- A small foot under a plate carrier that slides back and forth on a plastic deck. Three of them carry one side of the carrier; a guide bar carries the other.
- Carrier: anodised aluminium, with a blind hole 4.0 mm wide and 5 mm deep in its underside for each foot.
- Deck: flat PC-ABS, 5 mm below the carrier's underside. It must not be scratched.
- Motion: strokes of up to 138 mm, many times a day, without oil. The carrier is also lifted off and set down by hand.
- Load: the carrier weighs about 6 N. At worst a hand leaning on the wash head above presses its needles on the plate with up to 100 N, taken as resting on a single foot.
- Surroundings: spilt buffer, wiping with ethanol.
- 6,000 a year.

Dry sliding on a soft plastic deck asks for a plastic that slips well and does not scratch. Acetal does both and stands buffer and ethanol. The part is round and tiny, so it is turned from bar.

The foot is 6 mm thick and 5 mm high, which is the gap it has to fill. Its stud is 4.08 mm thick and is pressed into the 4.0 mm hole, so neither glue nor a screw head comes near the deck. The stud narrows to 3.5 mm at its end to find the hole. It is 4 mm long in a hole of 5 mm, so the shoulder seats before the stud touches bottom, and the shoulder alone sets the height.

That shoulder is also the smallest bearing area: 28.3 - 12.6 = 15.7 mm². A load of 100 N gives 6.4 MPa there, about a tenth of what acetal bears. The lower edge has a 0.5 mm chamfer, so no sharp corner scrapes the deck.

The part in CadQuery (millimetres):

```python
"""Glide. Its stud is knurled."""

import cadquery as cq

DECK_Z = 76
ARM_X = 200
BAR_Z = 85
BAR_D = 8
CARRIER = cq.Vector(ARM_X, 294, BAR_Z - BAR_D / 2)
GLIDE_D = 6
GLIDE_H = CARRIER.z - DECK_Z
GLIDE_STUD = 4.08


def turned(*points):
    """A solid of revolution from (diameter, z) points."""
    return (
        cq.Workplane("XZ")
        .polyline([(d / 2, z) for d, z in points])
        .close()
        .revolve(360, (0, 0), (0, 1))
    )


result = turned((0, -GLIDE_H), (GLIDE_D - 1, -GLIDE_H), (GLIDE_D, 0.5 - GLIDE_H), (GLIDE_D, 0), (GLIDE_STUD, 0), (GLIDE_STUD, 3.5), (3.5, 4), (0, 4))
```
